- Cover over the electrics at the right rear of a white benchtop laboratory machine. It becomes a fixed part of the housing, 60 a year; splashes and wiping.
- Datum: machine's centre line at bench height; x right, y back, z up.
- It spans x 110 to 400 and y 120 to 298. The electrics inside reach z 326, their wires about 340.
- Below: a deck at z 115, with a rim from x 355 outward at z 130.
- At the left: a lower panel whose top is at z 302.
- Behind: a flat removable panel, held by M4 screws at x 150 and 360, z 346. An earth stud, M4, sits at x 290, z 346.
- In front: a light behind a lens of 235 x 8 mm, centred at x 278.5, z 214.

At 60 a year a mould does not pay, so the cover is folded from one piece of 1.9 mm 5052 sheet: a top at z 360, whose underside clears the wires by 18 mm, and four flanges. The front flange goes down to the deck and follows the step of its rim. The outer side ends at the rim. The inner side stops at z 288, 14 mm below the top of the lower panel, enough to weld to.

The front corners are left 0.4 mm open and the rear ones 3 mm, and each corner of the top has a relief 4.9 mm square. All are welded up with the housing, the wide ones over a backing bar. The front flange laps the sides, so the 0.4 mm seams do not face the user.

The rear flange is only 22 mm deep, which keeps the back open. It has two 5.4 mm holes for pressed-in M4 nuts and a 4 mm hole for the earth stud. The light shines through a slot of 231 x 4 mm, which leaves the lens 2 mm to bond on all round. Cut edges are rounded 0.3 mm for hands and paint.

The part in CadQuery (millimetres):

```python
"""Right wing."""

import cadquery as cq

CLINCH_HOLE = 5.4
EDGE_BREAK = 0.3  # on the cut edges of plates and panels that a hand meets, routed or brushed
WIDTH, DEPTH, FOOT_H = 800, 600, 75
SHEET = 1.9
BEND_R = 2
RELIEF = 1
CORNER_SEAM = 0.4
BEND_OUT = BEND_R + SHEET
CHASSIS_T = 6.35
BEAM = 31.75
FLOOR_Z = FOOT_H + CHASSIS_T
DECK_Z = FLOOR_Z + BEAM + SHEET
RIM_X, RIM_Z = 355, 130
HOUSING_Y = 120
WING_X = 110
WING_Z = 360
REAR_Y = DEPTH / 2 - SHEET
REAR_FLANGE, PANEL_SCREW_DROP, WING_INNER_DROP = 22, 14, 72
WING_NUT_XS = (150, 360)
LIGHT_L = 235
LIGHT_H = 8
LIGHT_X = 278.5
LIGHT_Z = 214
LIGHT_LAP = 2
WING_EARTH = (290, WING_Z - PANEL_SCREW_DROP)
WING_NUTS = [(x, WING_Z - PANEL_SCREW_DROP) for x in WING_NUT_XS]


def wall(y):
    """Upright workplane at y with sketch coordinates x, z; its normal points to the front."""
    return cq.Workplane("XZ", origin=(0, y, 0))


def folded(plane, a, a_z, b, b_z):
    """Section of the top with a flange down to a_z at a and one down to b_z at b."""
    bend_z = WING_Z - BEND_OUT
    return (
        plane.moveTo(a, a_z)
        .lineTo(a, bend_z)
        .tangentArcPoint((BEND_OUT, BEND_OUT))
        .lineTo(b - BEND_OUT, WING_Z)
        .tangentArcPoint((BEND_OUT, -BEND_OUT))
        .lineTo(b, b_z)
        .lineTo(b - SHEET, b_z)
        .lineTo(b - SHEET, bend_z)
        .tangentArcPoint((-BEND_R, BEND_R))
        .lineTo(a + BEND_OUT, WING_Z - SHEET)
        .tangentArcPoint((-BEND_R, -BEND_R))
        .lineTo(a + SHEET, a_z)
        .close()
    )


inset, under = BEND_OUT + RELIEF, WING_Z - BEND_OUT - RELIEF  # the corners' seams and reliefs are welded up with the shell; left open here
inner_z, outer_z = WING_Z - WING_INNER_DROP, RIM_Z - 0.5

# top with the bends of its four flanges
cover = folded(
    cq.Workplane("YZ", origin=(WING_X + inset, 0, 0)), HOUSING_Y, under, REAR_Y, WING_Z - REAR_FLANGE
).extrude(WIDTH / 2 - WING_X - 2 * inset)
cover = cover.union(
    folded(wall(HOUSING_Y + inset), WING_X, inner_z, WIDTH / 2, outer_z).extrude(-(REAR_Y - HOUSING_Y - 2 * inset))
)

# front flange, cut to the deck and the raised rim, with the slot for the light
front = (
    wall(HOUSING_Y)
    .moveTo(WING_X, DECK_Z)
    .lineTo(RIM_X - BEND_R, DECK_Z)
    .tangentArcPoint((BEND_R, BEND_R))
    .lineTo(RIM_X, RIM_Z - BEND_OUT)
    .tangentArcPoint((BEND_OUT, BEND_OUT))
    .lineTo(WIDTH / 2, RIM_Z)
    .lineTo(WIDTH / 2, under)
    .lineTo(WING_X, under)
    .close()
    .moveTo(LIGHT_X, LIGHT_Z)
    .slot2D(LIGHT_L - 2 * LIGHT_LAP, LIGHT_H - 2 * LIGHT_LAP)
    .extrude(-SHEET)
)
cover = cover.union(front)

# side flanges
side_y = HOUSING_Y + SHEET + CORNER_SEAM
for x, z in ((WING_X, inner_z), (WIDTH / 2 - SHEET, outer_z)):
    cover = cover.union(
        cq.Workplane(origin=(x, side_y, z)).box(SHEET, REAR_Y - side_y, under - z, centered=False)
    )

# cut edges; the long lines above the flanges are where the bends run out
cover = (
    cover.edges()
    .filter(lambda e: abs(e.Length() - SHEET) > 0.01 and not (e.Length() > 100 and e.Center().z > under))
    .fillet(EDGE_BREAK)
)

cover = cover.cut(wall(REAR_Y).pushPoints(WING_NUTS).circle(CLINCH_HOLE / 2).extrude(SHEET))
cover = cover.cut(wall(REAR_Y).pushPoints([WING_EARTH]).circle(4 / 2).extrude(SHEET))  # earth stud

result = cover
```
